- Job: house the drive pinion of a grapple's rotator, beside the slewing ring, and hold the cover that carries the pinion's lower bearing.
- Datum: the ring's axis and the underside of the head's base plate, to which the housing is joined.
- Pinion: 114 mm over the teeth, axis 339 mm from the ring's axis, in line with the motor's pilot above.
- Ring: 588 mm over its teeth; it must mesh through the housing's open side.
- Below: a rotating deck 90 mm under the datum. The cover takes 21 mm of that and needs 5 mm to run clear. Its spigot is 125.96 mm across and 4 mm high, and four M8 screws hold it.
- Load: up to 13 kN sideways through the spigot.
- Room: the base plate's nose above is 214 mm wide and ends 420 mm from the ring's axis.
- Grease for the teeth has to get in from the side, through an M10 x 1 nipple.
- Dust and rubble all round. 300 a year.

The height is what the deck leaves: 90 - 21 - 5 = 64 mm. One block of thick S355, cut to outline, gives that height, the side walls and enough depth for the cover's threads. A box of thin plates would need bosses for the screws and more welding close to the bore.

The bore is 122 mm, 4 mm clear of the pinion all round. The side toward the ring is cut to a radius of 300 mm, 6 mm outside the ring's teeth, so the two cuts meet in an opening about 88 mm wide for the mesh. That leaves 18 mm of wall at the sides and 15 mm in front.

The cover's position sets the bearing's, so its seat, 126 mm across and 5 mm deep, is bored after the head is welded, with the zero taken from the motor's pilot. The spigot then has 0.04 mm of play. Four M8 threads, 18 mm deep, surround it. A cross hole with an M10 x 1 thread leads grease straight into the bore.

CAD program (build123d, mm):

```python
"""Pinion pocket. The origin is on the ring's axis, level with the housing's underside, 64 mm below the base plate; z is upward."""

import math
from typing import NamedTuple
from build123d import *

def tan(angle):
    return math.tan(math.radians(angle))


SIDES = (1, -1)
UP = (0, 0, 1)
LEAD_IN = 1
MODULE = 6
RING_TEETH = 96
PINION_TEETH = 17
MOTOR_Y = -MODULE * (RING_TEETH + PINION_TEETH) / 2
POCKET_X, POCKET_Y, POCKET_CORNER, POCKET_H, POCKET_BORE_R = 79, -415, 25, 64, 61
POCKET_SCREWS = [(s * x, y) for s in SIDES for x, y in ((58, -395), (69, -322))]
POCKET_SPIGOT_D = 126
POCKET_SPIGOT_H = 4
POCKET_NIPPLE_Y, POCKET_NIPPLE_Z = -345, 30


def section(outside, inside=None):
    """Half section of a turned piece from (diameter, z) lists, both rising."""
    inside = inside or [(0, outside[0][1]), (0, outside[-1][1])]
    return Face(Wire.make_polygon([(d / 2, 0, z) for d, z in outside + inside[::-1]]))


def chamfered(d, z0, z1, c0=LEAD_IN, c1=LEAD_IN):
    """A diameter from z0 to z1 with its chamfers; negative ones widen a bore."""
    return [(d - 2 * c0, z0), (d, z0 + abs(c0))][not c0:] + [(d, z1 - abs(c1)), (d - 2 * c1, z1)][: 1 + bool(c1)]


class Drilling(NamedTuple):
    at: tuple
    along: tuple
    d: float
    depth: float
    tap: float = 0
    tap_depth: float = 0
    pitch: float = 0
    sink: float = 0
    ream: bool = False


COARSE = {6: 1, 8: 1.25, 10: 1.5, 12: 1.75, 16: 2, 20: 2.5}
POINT = tan(31) / 2


def tapped(at, along, size, length, pitch=0):
    pitch = pitch or COARSE[size]
    return Drilling(at, along, {8: 6.8, 12: 10.2}.get(size, size - pitch), length + 3 * pitch, size, length, pitch)


def drill(holes):
    for h in holes:
        shape = [(0, h.depth + h.d * POINT), (h.d, h.depth)]
        if h.tap:
            shape += [(h.d, h.tap_depth), (h.tap, h.tap_depth), (h.tap, 0)]
        else:
            shape += [(h.d, (h.sink - h.d) / 2), (h.sink, 0)] if h.sink else [(h.d, 0)]
        cut = Face(Wire.make_polygon([(d / 2, 0, z) for d, z in shape + [(0, 0)]]))
        revolve(Plane(h.at, z_dir=h.along) * cut, Axis(h.at, h.along), mode=Mode.SUBTRACT)


def nipple_hole(at, along, depth):
    return Drilling(at, along, 9, depth, 10, min(10, depth - 3), 1)


def pocket_outline(inner_r):
    with BuildSketch() as outline:
        RectangleRounded(2 * POCKET_X, -POCKET_Y, POCKET_CORNER, align=(Align.CENTER, Align.MAX))
        Circle(inner_r, mode=Mode.SUBTRACT)
    return outline.face()


POCKET_HOLES = [tapped((*p, 0), UP, 8, 18) for p in POCKET_SCREWS] + [nipple_hole((POCKET_X, POCKET_NIPPLE_Y, POCKET_NIPPLE_Z), (-1, 0, 0), POCKET_X - POCKET_BORE_R + 2)]
POCKET_SEAT_H = POCKET_SPIGOT_H + 1


def pocket_blank():
    with BuildSketch() as outline:
        add(pocket_outline(MODULE * (RING_TEETH / 2 + 2)))
        with Locations((0, MOTOR_Y)):
            Circle(POCKET_BORE_R, mode=Mode.SUBTRACT)
    return outline.face()


with BuildPart() as pocket:
    extrude(pocket_blank(), POCKET_H, UP)
    revolve(Pos(0, MOTOR_Y) * section(chamfered(POCKET_SPIGOT_D, 0, POCKET_SEAT_H, -LEAD_IN, 0)), Axis((0, MOTOR_Y, 0), UP), mode=Mode.SUBTRACT)
    drill(POCKET_HOLES)

result = pocket.part
```
